- Turns the corner between a robot's upper arm and its elbow joint, whose axes are square to each other.
- Datum: the face toward the joint, on the joint's axis.
- Joint output: a nose 50 across and 6 long, twelve M6 threads on a 72 circle, a 6 mm dowel midway between two of them. The joint's housing, 178 across, stands 1 mm off the face.
- Upper arm: its axis lies 69 behind the face. Its end fitting has a shoulder 112 from the joint's axis and a spigot 122 across and 17 long, with twelve radial M5 threads 8 from the shoulder. One of them is 6° off pitch.
- A 10 mm bundle of leads passes from one to the other.
- The joint's brake holds 600 N m. Dust and splashing water (IP54).
- 200 a year.

A hollow corner with machined openings suits a casting, and 200 a year suits sand: A356 over one core, with walls about 7 mm. Between the lid's recess and the hollow of the arm's socket the wall is only 4 mm at its thinnest. In a sharp cast corner the metal can tear as it cools, and crack later under load. It takes a radius of about half the wall, and at least 3 mm, to prevent that. So the corners have 6 mm outside, where the socket meets the bell, and 4 mm inside, where the web and the hatch's rim meet the bell's wall and where the 4 mm wall meets the socket's.

The M6 screws can only be driven from inside, along the joint's axis. So the back has an 84 mm hatch, straight behind the bolt circle, with three M4 threads for a lid. The screws bear, through a steel ring, on a web machined to 12 mm. To hold 600 N m by friction, each must clamp with 600 / (12 x 0.12 x 0.036) = 11.6 kN. That is more than class 8.8 gives, so they are class 12.9.

The nose centres in a 50 bore that also passes the leads, and a reamed hole takes the dowel. The bell narrows from about 171 at the joint to a 146 ball. The arm's socket is 136 outside, with countersunk M5 holes in a recess 16 wide that a rubber band can cover.

CAD program (CadQuery, mm):

```python
"""Elbow."""

import math
import cadquery as cq

PITCH = {4: 0.7}
CLEAR = {5: 5.5, 6: 6.6}  # ISO 273 medium
SUNK_HEAD = 2.24  # ISO 10642 head over thread diameter
SINK_UNDER = 0.3  # a countersunk head lies so far under a round face
SLIP = 0.04
LEAD = 0.5  # lead-in chamfer
ODD_SCREW = 6  # one screw of each radial ring stands so many degrees off its pitch, so that a link fits one way only

# The housing
WALL = 6
BOSS_Z = 69
BLEND = 6
STOCK = 2.5  # machining stock of the casting

# The boss: a socket with a ring of radial screws under a rubber band
BOSS_D = 136
REACH = 112  # from the housing's axis
BORE = 122
BAND = 16
BAND_T = 2
BOSS_SCREW = 5
BOSS_COUNT = 12

# The reducer's output
OUT_PCD = 72
OUT_SCREW = 6
OUT_COUNT = 12

ELBOW_FACE_D, ELBOW_D, ELBOW_BACK, ELBOW_WEB, ELBOW_PILOT = 172, 146, 117, 12, 50
HATCH_D = 84
HATCH_PCD = 96
HATCH_SCREW = 4
LID_ROOM = 118
ELBOW_ROUND = 4  # radius of the cast corners inside
DOWEL = 6
PAST = 10


def elbow_bell(wall, front):
    """The elbow's bell, from z = front to the top of its ball."""
    r, centre, face = ELBOW_D / 2 - wall, BOSS_Z, ELBOW_FACE_D / 2 - wall
    return (
        cq.Workplane("XZ")
        .moveTo(0, front)
        .lineTo(-face, front)
        .spline([(-r, centre)], tangents=[(0, 1), (0, 1)], includeCurrent=True)
        .threePointArc((-r * math.sqrt(0.5), centre + r * math.sqrt(0.5)), (0, centre + r))
        .close()
        .revolve(360, (0, 0, 0), (0, 1, 0))
    )


def boss_rod(d, x0, x1):
    """A round bar on the boss's axis."""
    plane = cq.Plane(origin=(x0, 0, BOSS_Z), xDir=(0, 0, -1), normal=(1, 0, 0))
    return cq.Workplane(plane).circle(d / 2).extrude(x1 - x0)


def slab(z0, z1):
    return cq.Workplane("XY", origin=(0, 0, z0)).box(400, 400, z1 - z0, centered=(True, True, False))


def elbow_skin():
    skin = elbow_bell(0, -PAST).union(boss_rod(BOSS_D, 0, REACH + PAST))
    # the seam where socket and bell meet; the bell's own spline lies at -x
    return (
        skin.edges()
        .filter(lambda e: e.geomType() not in ("LINE", "CIRCLE") and e.positionAt(0.5).x > 0)
        .fillet(BLEND)
    )


def elbow_room():
    """What the sand core leaves hollow: the bell, the socket and a passage between them, each rounded before they join."""
    # starts 4 mm behind the lid's recess
    socket = boss_rod(BORE - 2 * STOCK, LID_ROOM / 2 + 4, REACH + PAST).edges("<X").fillet(ELBOW_ROUND)
    # 1 mm inside the other two, so that no faces coincide
    passage = (
        boss_rod(BORE - 2 * STOCK - 2, 0, REACH)
        .intersect(slab(ELBOW_WEB + 3, ELBOW_BACK - 15))
        .edges("|X")
        .fillet(ELBOW_ROUND)
    )
    bell = (
        elbow_bell(WALL + 1, -PAST)
        .intersect(slab(ELBOW_WEB + 2, ELBOW_BACK - 14))
        .edges("<Z or >Z")
        .fillet(ELBOW_ROUND)
    )
    openings = (
        cq.Workplane("XY", origin=(0, 0, -PAST))
        .circle(ELBOW_PILOT / 2 - STOCK)
        .extrude(BOSS_Z + PAST)
        .faces(">Z")
        .workplane()
        .circle(HATCH_D / 2 - STOCK)
        .extrude(ELBOW_BACK + PAST - BOSS_Z)
    )
    return bell.union(passage).union(socket).union(openings)


def socket_cutter():
    """The machined socket with its screw ring; the boss's end face is z = 0 before it is put in place."""
    depth = BAND + 2
    seat_d = BOSS_D - 2 * BAND_T
    cutter = (
        cq.Workplane("XZ")
        .polyline([(0, -depth), (BORE / 2, -depth), (BORE / 2, -LEAD), (BORE / 2 + LEAD, 0), (0, 0)])
        .close()
        .revolve(360, (0, 0, 0), (0, 1, 0))
    )
    band = cq.Workplane("XY").circle(BOSS_D / 2 + 2).circle(seat_d / 2).extrude(-BAND)
    cutter = cutter.union(band)

    hole_r = CLEAR[BOSS_SCREW] / 2
    sink_r = SUNK_HEAD * BOSS_SCREW / 2 + SINK_UNDER
    hole_l = (BOSS_D - BORE) / 2 - BAND_T + 1
    screw = (
        cq.Workplane("XZ", origin=(seat_d / 2, 0, -BAND / 2))
        .polyline([(0.5, 0), (0.5, sink_r + 0.5), (hole_r - sink_r, hole_r), (-hole_l, hole_r), (-hole_l, 0)])
        .close()
        .revolve(360, (0, 0, 0), (1, 0, 0))
    )
    for k in range(BOSS_COUNT):
        angle = 360 * (k + 0.5) / BOSS_COUNT + ODD_SCREW * (k == 0)
        cutter = cutter.union(screw.rotate((0, 0, 0), (0, 0, 1), angle))
    return cutter.rotate((0, 0, 0), (0, 1, 0), 90).translate((REACH, 0, BOSS_Z))


piece = elbow_skin().cut(elbow_room())
piece = piece.intersect(
    cq.Workplane("XY", origin=(REACH - 300, 0, 0)).box(300, 300, 200, centered=(False, True, False))
)

# the hatch through which the elbow's bolts are driven
back = cq.Workplane("XY", origin=(0, 0, ELBOW_BACK))
piece = piece.cut(back.circle(LID_ROOM / 2).extrude(ELBOW_D))
piece = piece.cut(back.circle(HATCH_D / 2).extrude(ELBOW_WEB - ELBOW_BACK))
piece = piece.cut(cq.Workplane("XY").circle(ELBOW_PILOT / 2).extrude(ELBOW_WEB + 2))

piece = piece.cut(socket_cutter())

elbow_bolt_holes = (
    cq.Workplane("XY").polarArray(OUT_PCD / 2, 0, 360, OUT_COUNT).circle(CLEAR[OUT_SCREW] / 2).extrude(ELBOW_WEB)
)
elbow_dowel_hole = (
    cq.Workplane("XY")
    .polarArray(OUT_PCD / 2, -180 / OUT_COUNT, 360, 1)
    .circle((DOWEL + SLIP) / 2)
    .extrude(ELBOW_WEB)
)
piece = piece.cut(elbow_bolt_holes).cut(elbow_dowel_hole)

# tapped 9 deep, with the core hole three pitches deeper
hatch_places = back.polarArray(HATCH_PCD / 2, 60, 360, 3)
hatch_threads = hatch_places.circle(HATCH_SCREW / 2).extrude(-9)
hatch_cores = hatch_places.circle((HATCH_SCREW - PITCH[HATCH_SCREW]) / 2).extrude(-9 - 3 * PITCH[HATCH_SCREW])
piece = piece.cut(hatch_threads).cut(hatch_cores)

result = piece
```
